On top of a wet bench, a round blade in the exhaust collar trims the air flow. You are designing the arm that turns it by hand and holds it where it is set, anywhere in a quarter turn.

Take the shaft's axis as datum. The polypropylene shaft is 12 mm in diameter and ends 6 mm beyond the outer face of a fixed quadrant plate, also 6 mm thick. The quadrant has an arc slot of 45 mm radius. An M6 x 25 bolt comes through the slot from behind; its two washers are 12 mm across and 1.6 mm thick, and a knurled nut clamps the arm against the quadrant. The bench's roof lies 35 mm below the axis.

The blade is 184 mm across. With 300 Pa on one half of it only, the torque is 300 Pa x 0.0133 m² x 39 mm = 0.16 N·m. Some acid vapour may reach the arm. One per bench, 20 benches a year.

The load is small: 0.16 N·m at 45 mm is 3.5 N at the clamp. So the arm's size comes from its two holes and the hardware in them.

It is a flat piece of 6 mm polypropylene, 69 x 24 mm with 10 mm corners, routed from sheet. Polypropylene resists the vapour and can be welded to the shaft, which leaves no key or set screw to work loose.

The holes are 45 mm apart, to match the slot's radius. The shaft's hole is 12.2 mm and has 5.9 mm of plastic beside it and at the end, enough for a weld and its groove. Even with the groove empty, the stress across it is only 160 N·mm / 460 mm³ = 0.35 MPa. The other hole, 6.6 mm, passes the M6 bolt, and the 24 mm width carries the whole washer.

At 6 mm thick the arm ends flush with the shaft. The bolt then has 25 − 6 − 6 − 2 x 1.6 = 9.8 mm left for the nut. The arm's lower end reaches 12 mm below the axis and swings clear of the roof.

The weld needs a groove. With the shaft flush there is no corner for a fillet, and at a square edge the rod would only lie on top of the seam. So the shaft's hole has a 3 mm x 45° chamfer on the outer face, which a 3 mm rod fills; 2.9 mm of flat remains beside it.

The model, in build123d:

```python
"""Damper lever. The origin is midway between the holes, on the face that lies against the quadrant; the shaft's axis is at y = -22.5."""

import math
from build123d import *

class Area:
    """A rectangle: (x, y) on a level piece, (x, z) on one that faces forward, (y, z) on one that faces sideways."""
    def __init__(self, u0, u1, v0, v1):
        self.u0, self.u1, self.v0, self.v1 = u0, u1, v0, v1

    w = property(lambda a: a.u1 - a.u0)
    h = property(lambda a: a.v1 - a.v0)
    u = property(lambda a: (a.u0 + a.u1) / 2)
    v = property(lambda a: (a.v0 + a.v1) / 2)

    def grown(self, du, dv=None):
        dv = du if dv is None else dv
        return Area(self.u0 - du, self.u1 + du, self.v0 - dv, self.v1 + dv)

    def rim(self, across, up):
        """Evenly spaced places round the edge."""
        return [(self.u0 + self.w * i / (across - 1), self.v0 + self.h * k / (up - 1))
                for i in range(across) for k in range(up) if i in (0, across - 1) or k in (0, up - 1)]

    def spaced(self, pitch):
        """Places round the edge, that far apart at most."""
        return self.rim(math.ceil(self.w / pitch) + 1, math.ceil(self.h / pitch) + 1)


def about(u, v, w, h):
    return Area(u - w / 2, u + w / 2, v - h / 2, v + h / 2)


THIN = 6
CLEAR_M6 = 6.6
DAMPER_SHAFT = 12
DAMPER_ARM = 45
WELD_GROOVE = 3  # chamfer round the shaft, for a welding rod of 3


def patch(area, r=0, mode=Mode.ADD):
    """A rectangle with corners of r; a slot where r is half its height."""
    with Locations((area.u, area.v)):
        if 2 * r >= area.h:
            SlotOverall(area.w, area.h, mode=mode)
        elif r:
            RectangleRounded(area.w, area.h, r, mode=mode)
        else:
            Rectangle(area.w, area.h, mode=mode)


area = about(0, 0, 24, DAMPER_ARM + 24)
t = THIN
r = 10
windows = ()
holes = [(DAMPER_SHAFT + 0.2, [(0, -DAMPER_ARM / 2)]), (CLEAR_M6, [(0, DAMPER_ARM / 2)])]

with BuildPart() as part:
    with BuildSketch():
        with Locations((-area.u, -area.v)):
            patch(area, r)
            for window, corner in windows:
                patch(window, corner, Mode.SUBTRACT)
            for d, places in holes:
                with Locations(*places):
                    Circle(d / 2, mode=Mode.SUBTRACT)
    extrude(amount=t)
    chamfer(part.edges().group_by(Axis.Z)[-1].sort_by_distance((0, -DAMPER_ARM / 2, t))[0], WELD_GROOVE)  # the shaft's hole, on the outer face

result = part.part
```
